We need a floor for a small cage that holds an optical module. It has to lock the module in and let it go again. Measure x from the mouth, y from the middle, z from the surface the module rests on.

The module's ramped post is triangular in plan, with its straight side toward the mouth. It is 2.65 wide, 2.6 long and 0.65 high, and must be caught at x 2.25 against a 90 N pull. The module's own bail presses the catch down to free it.

The cage's sides have outer faces at y ±7.25 and end at z 0.5. Their feet, 1.6 wide, pass down at x 13.1, 21.6 and 31.6 (y positive) and 16.6 and 26.6 (y negative). A receptacle starts at x 38.4.

Below lies a 1.57 board, its face at z -1.16 at x 4.9 and -0.99 at x 14.2, where there is a plated 1.05 hole at y -1.45. An earthed bracket edge lies at x 3.43, z -1.08, with 0.28 of scatter; touch it for shielding.

Quantity: 200,000 a year.

The catch must bend at every swap and spring back, which decides the material: spring-temper phosphor bronze, 0.25 mm, from a progressive die, then nickel-plated.

A tongue 5 mm wide is cut free back to x 12.6 and set 5° upward, 0.42 mm into the bore at the catch. Module and post together bend it 1.07 mm. At 110 GPa over 10.35 mm that takes about 2 N and puts 410 MPa in the root. A flared lip meets the post. The catch window is a triangle like the post, 3.42 mm wide inside its rounded corners, leaving two 0.79 mm straps: 90 / (2 x 0.79 x 0.25) = 228 MPa.

Skirts along the whole 35 mm lap the cage's sides, giving room for laser welds that carry the pull. Slots 2.2 mm wide clear the feet. One press-fit leg behind the tongue enters the board's hole and props the root.

Two fingers, 1.3 mm wide, bow down to the bracket edge. It must press them in 0.35 mm, beyond the scatter; their worst strain, at 0.63 mm over 7.97 mm, is 0.37%. Crests that only just reach the edge would lose contact within the scatter, so the die forms them 0.35 mm lower, at z -1.43, and the model draws them so, before the bracket presses them in. Straight fingers would then run about 0.05 mm into the board at x 4.9; a knee at x 5.5 keeps them 0.12 mm clear. Their tips stay just below the module even at the worst press. Unpressed, the tips lie only 0.08 mm above the bracket edge, so a bracket high in its scatter must be held down, by up to 0.2 mm, as it slides over the mouth.

The model, in CadQuery:

```python
"""Cage floor: x from the mouth, y from the middle; z = 0 lies 0.5 below the surface the module rests on."""

from math import dist, radians, sin, tan
import cadquery as cq

BOARD_FACE = 3
BRACKET_T = 0.86
WINDOW_X = 3.1
SOCKET_PEG_X = 42.5
BORE_W = 14
CAGE_T = 0.25
MOUTH_X = -3
TILT = 1                                       # PCI version: it rises toward the mouth, so that the latch works inside the chassis' opening
FLOOR_R = 0.5
STANDOFF = 0.25
FLOOR_TOP = STANDOFF + CAGE_T
WALL_Y = (BORE_W + CAGE_T) / 2
FINGER_W, FINGER_SLOT, FINGER_TIP, FINGER_CREST = 1.3, 0.4, 2.3, BRACKET_T / 2 - MOUTH_X
FLOOR_FINGERS = (-4.9, 4.9)
CAGE_X = BOARD_FACE + (SOCKET_PEG_X - FINGER_CREST) * tan(radians(TILT))  # where the cage's z = 0 passes through the bracket
FLOOR_PRESS, CREST_ROUNDING = 0.35, 0.04       # how far the bracket presses the fingers in, and what the crest's radius takes off
FLOOR_BOW = (11, CAGE_X + STANDOFF - WINDOW_X + FLOOR_PRESS + CREST_ROUNDING, 0.76)
FINGER_KNEE = (5.5, 0.6)                       # keeps the fingers off the board until the bracket presses them in
LEG_L = 2.4
LEG_NECK = 0.8
LEG_TIP = 0.4
EYE_W, EYE_L, EYE_DEPTH, EYE_SLOT = 1.11, 0.5, 1.05, (1.1, 0.35)           # eye of the needle
WALL_LEGS = {1: (13.1, 21.6, 31.6, 36.6, 41.6, 46.6), -1: (16.6, 26.6, 36.6, 41.6, 46.6)}
FOOT_R, FOOT_WINDOW = 0.75, 4.3
FLOOR_L = 35
SKIRT_TOP = 2.3
SKIRT_Y, SKIRT_FOOT = WALL_Y + CAGE_T, FLOOR_TOP + FLOOR_R
LEG_SLOT_W, LEG_SLOT_FROM = 2.2, 4.2           # clear of the long latch tongue and fingers
LATCH_W, LATCH_SLOT = 5, 0.6
LATCH_BEND, LATCH_SET = 7, 5                   # from here the tongue rises into the bore, so that it presses on the module
LATCH_ROOT, FLOOR_LEG = 12, (14.2, -1.45)      # a tongue long enough to spring back, and the leg behind it
CATCH_X, CATCH_W, CATCH_L = 2.25, 3.6, 3.7     # for the module's post of 2.65 x 2.6 x 0.65
LIP_TIP, LIP_BEND, LIP_DROP = 0.3, 1.5, 0.2
FLOOR_Z = STANDOFF + CAGE_T / 2
TONGUE = [(LATCH_ROOT + LATCH_SLOT, FLOOR_Z), (LATCH_BEND, FLOOR_Z),
          (LIP_BEND, FLOOR_Z + (LATCH_BEND - LIP_BEND) * tan(radians(LATCH_SET))), (LIP_TIP, FLOOR_Z - LIP_DROP)]
ON_FACE = (True, True, False)


def finger_line(bow):
    """A grounding finger as formed, from its root forward; the bracket's window presses its crest in."""
    root, rise, tip = bow
    knee, drop = FINGER_KNEE
    return [(root + FINGER_SLOT, FLOOR_Z), (root, FLOOR_Z), (knee, FLOOR_Z - drop),
            (FINGER_CREST, FLOOR_Z - rise), (FINGER_TIP, FLOOR_Z - tip)]


def outline(plane, corners):
    """A closed wire on a workplane from corners (x, y) or (x, y, radius)."""
    bends = []
    for before, (x, y, *r), after in zip(corners[-1:] + corners[:-1], corners, corners[1:] + corners[:1]):
        if not r:
            bends.append([(x, y)])
            continue
        corner = cq.Vector(x, y)
        back = (cq.Vector(*before[:2]) - corner).normalized()
        ahead = (cq.Vector(*after[:2]) - corner).normalized()
        half = back.getAngle(ahead) / 2
        reach = r[0] / tan(half)
        middle = (back + ahead).normalized() * (r[0] / sin(half) - r[0])
        bends.append([(x + v.x, y + v.y) for v in (back * reach, middle, ahead * reach)])
    wire = plane.moveTo(*bends[0][-1])
    for start, *arc in bends[1:] + bends[:1]:
        wire = wire.lineTo(*start)
        if arc:
            wire = wire.threePointArc(*arc)
    return wire.close()


def section(plane, line, thickness, radius):
    """The section of a strip that is bent along a middle line."""
    points = [cq.Vector(*p) for p in line]
    ways = [(b - a).normalized() for a, b in zip(points, points[1:])]
    left, right = [], []
    for p, before, after in zip(points, ways[:1] + ways, ways + ways[-1:]):
        miter = (before + after) * (thickness / 2 / (1 + before.dot(after)))
        turn = before.cross(after).z
        if abs(turn) < 1e-6:                   # an end of the strip
            radii = [(), ()]
        elif turn > 0:
            radii = [(radius,), (radius + thickness,)]
        else:
            radii = [(radius + thickness,), (radius,)]
        left.append((p.x - miter.y, p.y + miter.x, *radii[0]))
        right.append((p.x + miter.y, p.y - miter.x, *radii[1]))
    return outline(plane, left + right[::-1])


def board_z(x):
    """The board's face under the tilted cage."""
    return (x - SOCKET_PEG_X) * tan(radians(TILT))


def leg(at, face, edge):
    """The corners of a press-fit leg, which comes down from an edge and enters the board at `face`."""
    half = [(LEG_NECK / 2, edge - face), (LEG_NECK / 2, 0),
            (EYE_W / 2, EYE_L / 2 - EYE_DEPTH), (EYE_W / 2, -EYE_L / 2 - EYE_DEPTH), (LEG_TIP / 2, -LEG_L, 0.15)]
    return [(at + way * a, face + b, *r) for way in (-1, 1) for a, b, *r in half[::-way]]


FOOT_Z = board_z(FLOOR_LEG[0])
FOOT = [(FLOOR_LEG[0] - 1, FLOOR_Z), (FLOOR_LEG[0], FLOOR_Z), (FLOOR_LEG[0], FOOT_Z - LEG_L)]
CATCH = [(CATCH_X, -CATCH_W / 2, 0.15), (CATCH_X + CATCH_L, 0, 0.3), (CATCH_X, CATCH_W / 2, 0.15)]

eye = (
    cq.Workplane("YZ", origin=(FOOT[0][0], FLOOR_LEG[1], FOOT_Z - EYE_DEPTH))
    .slot2D(*EYE_SLOT, 90)
    .extrude(FOOT_WINDOW)
)
foot = (
    outline(cq.Workplane("YZ", origin=(FOOT[0][0], 0, 0)), leg(FLOOR_LEG[1], FOOT_Z, FLOOR_TOP))
    .extrude(FOOT_WINDOW)
    .cut(eye)
    .intersect(section(cq.Workplane("XZ"), FOOT, CAGE_T, FOOT_R).extrude(BORE_W / 2, both=True))
)

floor = section(
    cq.Workplane("YZ"),
    [(-SKIRT_Y, SKIRT_TOP), (-SKIRT_Y, FLOOR_Z), (SKIRT_Y, FLOOR_Z), (SKIRT_Y, SKIRT_TOP)],
    CAGE_T, FLOOR_R,
).extrude(FLOOR_L)

# Latch tongue with its flared lip and catch window
floor = floor.cut(cq.Workplane("XY").box(2 * TONGUE[0][0], LATCH_W + 2 * LATCH_SLOT, FLOOR_TOP, centered=ON_FACE))
floor = floor.union(section(cq.Workplane("XZ"), TONGUE, CAGE_T, FLOOR_R).extrude(LATCH_W / 2, both=True))
floor = floor.cut(outline(cq.Workplane("XY"), CATCH).extrude(SKIRT_TOP))
floor = floor.cut(
    cq.Workplane("XY", origin=(FOOT[0][0], FLOOR_LEG[1], 0))
    .box(FOOT_WINDOW, EYE_W + 2 * FINGER_SLOT, SKIRT_TOP, centered=(False, True, False))
)

# The floor's own leg centres the mouth and props the tongue's root; the welded skirts take the pull on the latch
floor = floor.union(foot)

line = finger_line(FLOOR_BOW)
length = sum(map(dist, line, line[1:])) + FINGER_SLOT
window = cq.Workplane("XY", origin=(line[0][0] - length / 2, 0, FLOOR_Z)).box(length, FINGER_W + 2 * FINGER_SLOT, CAGE_T)
finger = section(cq.Workplane("XZ"), line, CAGE_T, FLOOR_R).extrude(FINGER_W / 2, both=True)
for y in FLOOR_FINGERS:
    floor = floor.cut(window.translate((0, y, 0))).union(finger.translate((0, y, 0)))

# Slots for the cover's legs
for side, places in WALL_LEGS.items():
    floor = floor.cut(
        cq.Workplane("XY")
        .pushPoints([(x, side * (LEG_SLOT_FROM + BORE_W / 2)) for x in places if x < FLOOR_L])
        .box(LEG_SLOT_W, BORE_W, SKIRT_FOOT + CAGE_T, centered=ON_FACE)
    )

result = floor
```
